- A filter basket hangs in a bay, and a pump draws 3.1 l/s through it at up to 5.5 kPa. This ring stops water slipping past between basket and bay.
- Datum: z = 0 at the top of the bay's wall; plan sizes are taken from the basket's ledge.
- Ledge: a trapezium 278.2 mm wide in front and 221.8 mm behind, 184.8 mm deep, with 4 mm corners. Its upright side spans z = −4.5 to 8 and leans in 0.6° upward. Over the four filter panels, 672 mm of the edge in all, it is notched from below up to z = 2.4.
- Bay: its wall stands 0.93 mm outside the ledge. On it a tongue rises to z = 5, from 2.0 to 3.3 mm outside the ledge.
- The tongue has two gaps of about 3 mm near the front corners.
- The basket is lifted out and dropped in by hand after each run. Ribs in the bay guide it, with 0.5 mm of play each way.
- Chlorinated water, grit; 20,000 a year.

Left open, the gap round the 874 mm edge is 0.93 mm near the corners and 2.1 mm, measured to the tongue, over the notches: 202 × 0.93 + 672 × 2.1 is 1600 mm². At 5.5 kPa that could pass about 3.2 l/s, as much as the pump draws, unfiltered.

A soft lip can close it without needing a tight basket. It is 0.6 mm thick and reaches 1.2 mm inside the ledge's outline, so a centred ledge bends it by about 1.1 mm. The basket can stand 0.5 mm to one side, which leaves 0.6 mm on the other. A reach of 0.7 mm would leave only 0.1 mm there, less than the scatter of two mouldings this wide.

The basket folds the lip downward as it drops in, so the higher pressure above pushes it off the ledge, not on. Its own spring has to hold it, and does: 2.2 mm long, and at a modulus of 2 MPa, it presses with about 0.018 N/mm, against at most 0.012 N/mm from 5.5 kPa. The rest of the ring is 1 mm clear of a centred basket, and still 0.5 mm clear on the side to which it moves.

The foot is a channel, 1.1 mm wide, that stretches over the 1.3 mm tongue and grips it without glue, so a worn seal pulls off. Its legs are 1.1 mm thick.

It is injection moulded in TPE as a closed ring. A cut strip would leave a joint, and the ring also bridges the tongue's two gaps.

The model, in FreeCAD:

```python
"""Bay seal. Grips the tongue; its lip, bent 1.1, wipes the basket's ledge, so that the pump draws through the basket.

The brief's z = 0 is BAY_TOP, z = 226 here; y runs to the rear.
"""

import math
import FreeCAD as App
import Part
from FreeCAD import Vector

BAY_TOP = 226
TONGUE_TOP = 231
LEDGE = [(139.1, -28.4, 4), (110.9, 156.4, 4)]


def both(half):
    """The whole of an outline that is symmetric about x = 0."""
    return [*half, *[(-p[0], *p[1:]) for p in reversed(half) if p[0]]]


def outline(corners, z=0, inset=0):
    """A closed wire round convex, anticlockwise corners (x, y, radius), at height z and drawn in by inset."""
    points = [Vector(c[0], c[1], z) for c in corners]
    turns = []
    for k, corner in enumerate(corners):
        come = (points[k] - points[k - 1]).normalize()
        go = (points[(k + 1) % len(points)] - points[k]).normalize()
        bend = come.getAngle(go)
        left = Vector(0, 0, 1).cross(come + go).normalize()
        tip = points[k] + left * (inset / math.cos(bend / 2))
        r = corner[2] - inset
        reach = r * math.tan(bend / 2)
        turns.append((tip - come * reach, tip + left * (r * (1 / math.cos(bend / 2) - 1)), tip + go * reach))
    edges = []
    for (start, middle, end), following in zip(turns, turns[1:] + turns[:1]):
        edges.append(Part.Arc(start, middle, end).toShape())
        edges.append(Part.LineSegment(end, following[0]).toShape())
    return Part.Wire(edges)


def prism(corners, z0, z1, inset=0):
    """The outline, drawn in by inset, from z0 to z1."""
    return Part.Face(outline(corners, z0, inset)).extrude(Vector(0, 0, z1 - z0))


TONGUE = (2, 3.3)

top = TONGUE_TOP + 1
seal = prism(both(LEDGE), BAY_TOP, top, -TONGUE[1] - 1)
seal = seal.cut(prism(both(LEDGE), BAY_TOP, top - 0.6, 1 - TONGUE[0]))  # the lip stays bent 0.6 where the basket stands 0.5 away
seal = seal.cut(prism(both(LEDGE), BAY_TOP, top, 1.2))
groove = prism(both(LEDGE), BAY_TOP, TONGUE_TOP, 0.1 - TONGUE[1]).cut(prism(both(LEDGE), BAY_TOP, TONGUE_TOP, -0.1 - TONGUE[0]))
seal = seal.cut(groove)

result = seal.removeSplitter()
Part.show(result)
```
